A drone's video antenna has a head 11 to 12 mm across, on a thin lead, and needs a protective holder at the end of a flexible stalk. The stalk is a plastic tube, 6 mm outside and 4 mm inside, with the lead running up through it. The holder must grip both the tube and any head in that range without glue or screws, and survive being thrown about when the stalk whips in a crash. The antenna goes in from the far end. Two are fitted to each drone, so 400 are needed a year.

Weight at the end of a whipping stalk works against the grip, so the cage is a thin cup, 19 mm long and 15.8 mm across, printed in PETG.

The neck has a 5.7 mm seat, 5 mm deep, that presses onto the 6 mm tube. Above it a 4 mm hole continues the tube's bore for the lead.

The room for the head is 12.4 mm wide and open at the end, so a 12 mm head can start into it. Three tapered ribs narrow it to 10.8 mm at the floor. An 11 mm head wedges near the floor; a 12 mm one meets the ribs after about 3 mm and must crush them to go deeper, which needs a trial fit. The wall is 1.7 mm, with three 10 x 3.8 mm slots between the ribs.

From the neck the outside widens at 45 degrees. The cage therefore prints upright on its neck without support, and seat and room come out clean.

The part in build123d (millimetres):

```python
"""Antenna cage. The head on the stalk's end; z runs outward along the stalk: the neck starts at z = 29, the tube ends at 34, and the open end is at 48."""

from build123d import *

RIB_R = 1
STALK_D, STALK_WALL = 6, 1  # the stalk must bend aside in a crash: it is a length of 6 x 4 TPU tube, since TPU can't be printed here
STALK_SEAT_D = 5.7
STALK_LEAD = 0.3
HEAD_D, HEAD_START, HEAD_END, HEAD_NECK_D, HEAD_TIP_D, HEAD_BEVEL = 15.8, 29, 48, 8, 14.2, 1.6
STALK_END, HEAD_FLOOR = 34, 35.2
HEAD_ROOM_D, HEAD_GRIP_D = 12.4, 10.8  # open to its full width; tapered ribs wedge an antenna head of 11 to 12 mm
HEAD_SLOTS = 3
HEAD_SLOT_W = 3.8
HEAD_SLOT_L = 10
HEAD_SLOT_Z = 40.6
ON_FOOT = (Align.CENTER, Align.CENTER, Align.MIN)


def outline(corners, plane=Plane.XY):
    """A sketch through corners (x, y, radius)."""
    with BuildSketch(plane) as sketch:
        Polygon(*[corner[:2] for corner in corners], align=None)
        for x, y, radius in corners:
            if radius:
                fillet(sketch.vertices().sort_by_distance((x, y, 0))[0], radius)
    return sketch.sketch


seat, lead, neck, head, room = STALK_SEAT_D / 2, STALK_D / 2 - STALK_WALL, HEAD_NECK_D / 2, HEAD_D / 2, HEAD_ROOM_D / 2
outside = [(neck, HEAD_START, 0), (head, HEAD_START + head - neck, 3), (head, HEAD_END - HEAD_BEVEL, 2.5), (HEAD_TIP_D / 2, HEAD_END, 0)]
inside = [(room, HEAD_END, 0), (room, HEAD_FLOOR, 0), (lead, HEAD_FLOOR, 0), (lead, STALK_END + seat - lead, 0), (seat, STALK_END, 0),
          (seat, HEAD_START + 2 * STALK_LEAD, 0), (seat + STALK_LEAD, HEAD_START, 0)]
with BuildPart() as cage:
    revolve(outline(outside + inside, Plane.XZ), Axis.Z)
    with Locations((0, 0, HEAD_FLOOR)), PolarLocations(HEAD_GRIP_D / 2 + RIB_R, HEAD_SLOTS, 180 / HEAD_SLOTS):
        Cone(RIB_R, RIB_R / 3, HEAD_END - HEAD_FLOOR - HEAD_BEVEL, align=ON_FOOT)
    with BuildSketch(*[Plane.YZ.rotated((0, 0, 360 * k / HEAD_SLOTS)) for k in range(HEAD_SLOTS)]):
        with Locations((0, HEAD_SLOT_Z)):
            SlotOverall(HEAD_SLOT_L, HEAD_SLOT_W, rotation=90)
    extrude(amount=HEAD_D, mode=Mode.SUBTRACT)

result = cage.part
```
